Users lift a round tube rack off its drive to load it, often with wet gloves. This one part fastens the rack and serves as its handle. 150 a year.

Heights are from the rack's top face:
- Top disc: 4 mm thick, bore 20.4 mm; below it a column with a 30 mm bore.
- Drive spindle: M10 x 1.5 thread, from 8 mm to 20 mm below the face.
- The part stays with the rack when unscrewed, and must leave the thread before it starts to lift the rack.
- Rack with full tubes: 3 kg.
- A 6 mm sight hole in the disc, 29.5 mm from the axis, must stay visible.
- The nearest tubes begin 67 mm from the axis and stand 34 mm above the face.
- Reagents may drip on it.

Acetal stands water, alkalis and weak acids, though not strong ones, feels smooth in a glove and turns well from rod, so grip, spigot and thread are made in one piece.

The grip is 50 mm across and 22 mm high. Its edge stays 1.5 mm inside the sight hole and leaves over 40 mm for fingers before the tubes. A 30 mm neck bears on the disc and lifts the wide part clear for fingertips.

A 20 mm spigot reaches 19 mm down through the disc, tapped M10 for 22 mm. It engages the spindle over 11 mm. Near its end a groove, 1.3 mm wide and 19 mm across, takes a circlip. The clip's upper side lies 11.75 mm under the disc, so the knob is off the thread before the clip touches. Then it lifts 30 N on a shoulder of about 30 mm², or 1 MPa.

The part in build123d (millimetres):

```python
"""Knob."""

import math
from build123d import *

KNOB_D, KNOB_H, KNOB_NECK, KNOB_THREAD = 50, 22, 30, 10
KNOB_SPIGOT, KNOB_DEEP, KNOB_GROOVE = (20, 19), 22, (19, 1.3, 2)  # a circlip DIN 471 20 makes the knob the rack's handle
ADD = Mode.ADD
CUT = Mode.SUBTRACT
WAYS = {"X": (1, 0, 0), "Y": (0, 1, 0), "Z": (0, 0, 1)}


def across(axis, at):
    return {"X": Plane.YZ.offset(at), "Y": Plane.XZ.offset(-at), "Z": Plane.XY.offset(at)}[axis]


def line_through(corners, closed=False):
    """Straight lines from corner to corner, rounded where a corner has a radius."""
    spots, ends, edges = [Vector(*c[:2]) for c in corners], [], []
    for k, (c, p) in enumerate(zip(corners, spots)):
        if len(c) < 3 or not c[2]:
            ends.append((p, None, p))
            continue
        back, on = (spots[k - 1] - p).normalized(), (spots[(k + 1) % len(spots)] - p).normalized()
        half = math.acos(back.dot(on)) / 2
        leg, crown = c[2] / math.tan(half), c[2] / math.sin(half) - c[2]
        ends.append((p + back * leg, p + (back + on).normalized() * crown, p + on * leg))
    for k, (a, middle, b) in enumerate(ends):
        if middle is not None:
            edges.append(Edge.make_three_point_arc(a, middle, b))
        if (closed or k < len(ends) - 1) and ((ahead := ends[(k + 1) % len(ends)][0]) - b).length > 1e-5:
            edges.append(Edge.make_line(b, ahead))
    return Wire(edges)


def rounds(axis, a, b, d, at=((0, 0),), mode=ADD):
    with BuildSketch(across(axis, a)) as circles:
        with Locations(*at):
            Circle(d / 2)
    extrude(circles.sketch, b - a, dir=WAYS[axis], mode=mode)


def holes(axis, a, b, d, at=((0, 0),)):
    rounds(axis, a, b, d, at, CUT)


def turned(profile, axis="Z", at=(0, 0), mode=ADD):
    """A body of revolution from corners (diameter, place along the axis)."""
    origin = {"X": (0, *at), "Y": (at[0], 0, at[1]), "Z": (*at, 0)}[axis]
    side = Vector(WAYS["Y" if axis == "X" else "X"])
    with BuildSketch(Plane(origin, x_dir=side, z_dir=side.cross(Vector(WAYS[axis])))) as section:
        add(Face(line_through([(c[0] / 2, *c[1:]) for c in profile], closed=True)))
    revolve(section.sketch, Axis(origin, WAYS[axis]), mode=mode)


def groove(z, d, wide):
    """Turned into a shaft along z, down to a diameter."""
    turned([(d, z), (2 * d, z), (2 * d, z + wide), (d, z + wide)], mode=CUT)


KNOB_END = -KNOB_SPIGOT[1]
KNOB_CLIP_Z = KNOB_END + KNOB_GROOVE[2]  # the knob rises off its thread before the circlip lifts the rack
KNOB = [(0, KNOB_END), (KNOB_SPIGOT[0] - 1, KNOB_END), (KNOB_SPIGOT[0], KNOB_END + 0.5), (KNOB_SPIGOT[0], 0), (KNOB_NECK, 0), (KNOB_NECK, 3),
        (KNOB_D, 6, 12), (KNOB_D, KNOB_H, 2), (0, KNOB_H)]

with BuildPart() as knob:
    turned(KNOB)
    groove(KNOB_CLIP_Z, *KNOB_GROOVE[:2])
    holes("Z", KNOB_END, KNOB_END + KNOB_DEEP, KNOB_THREAD)  # M10

result = knob.part
```
